Each strut of a drop-landing sensor robot is a carbon tube, 14.5 mm outside with a 12.7 mm bore, that must sit firmly on its end fitting yet pull off by hand for packing. The end fitting finishes in an M5 nut, 8 mm across flats; take its face as the datum. The bolt's thread stands 8.5 mm out of that face on the tube's axis, and this part, which centres the tube, has only that thread and face to hold on to. A tensioned net presses the tube toward the nut with 85 N at rest, and a landing raises this to 1.1 kN. To free the tube, the fitting can be drawn back 15 mm. It works outdoors in rain, mass counts, and 2,400 are needed a year.

The tube has to be centred and carried, but not gripped. A plug of 12.6 mm slides in the 12.7 mm bore, and a flange of the tube's own 14.5 mm takes the thrust: 1,100 N on 38 mm² of tube end is 29 MPa, easy for 6061-T6. The plug is 14 mm long, so the 15 mm of draw-back clears it.

All its faces are round and coaxial, so it is turned from bar and tapped M5. Jammed against the nut, it locks on the thread.

Left bare, it misses one need: in rain, aluminium corrodes against carbon, and the crust can fill the 0.05 mm gap round the plug and seize the tube. So it is anodised after tapping, 10 µm thick, and sealed. That adds 0.01 mm to the plug's diameter and leaves 0.09 mm of play. The thread tightens by 0.02 mm, which a standard M5 bolt's clearance takes up.

Below the 1.6 mm flange, a 12 mm undercut, 2 mm wide, lets the tube's end seat flat. A 1 mm chamfer leads the plug in. The bolt ends 8.5 mm deep, so beyond 8.6 mm the bore opens to 10 mm. That saves 1.1 g a piece, or 13 g on a robot with twelve.

The part in build123d (millimetres):

```python
"""Spigot. z = 0 is the tube's end; the nut's face lies at z = 1.6, and the bolt points to -Z.

Anodised 0.01 thick and sealed, against corrosion on the carbon tube; the sizes are those before the coat.
"""

from build123d import *

ROD_D = 14.5
FLANGE_T = 1.6
SPIGOT_D, SPIGOT_L, SPIGOT_LEAD = 12.6, 14, 1  # slides in the rod's 12.7 bore
RELIEF_D, RELIEF_L = 10, 7  # lightens the spigot
UNDERCUT_D, UNDERCUT_W, EDGE = 12, 2, 0.3  # lets the rod seat on the flange
BOLT_D = 5
UP = (Align.CENTER, Align.CENTER, Align.MIN)
DOWN = (Align.CENTER, Align.CENTER, Align.MAX)
FLIP = Rot(0, 180, 0)

with BuildPart() as p:
    Cylinder(ROD_D / 2, FLANGE_T, align=UP)
    Cylinder(UNDERCUT_D / 2, UNDERCUT_W, align=DOWN)
    with Locations((0, 0, -SPIGOT_L)):
        Cylinder(SPIGOT_D / 2, SPIGOT_L - UNDERCUT_W, align=UP)
    chamfer(p.edges().filter_by(GeomType.CIRCLE).sort_by(Axis.Z)[0], SPIGOT_LEAD)
    with Locations(Pos(0, 0, -SPIGOT_L) * FLIP):
        CounterBoreHole(BOLT_D / 2, RELIEF_D / 2, RELIEF_L)
    chamfer(p.edges().filter_by(GeomType.CIRCLE).group_by(Axis.Z)[-1], EDGE)
    chamfer(p.edges().filter_by(GeomType.CIRCLE).group_by(SortBy.RADIUS)[0].sort_by(Axis.Z)[0], EDGE)

result = p.part
```
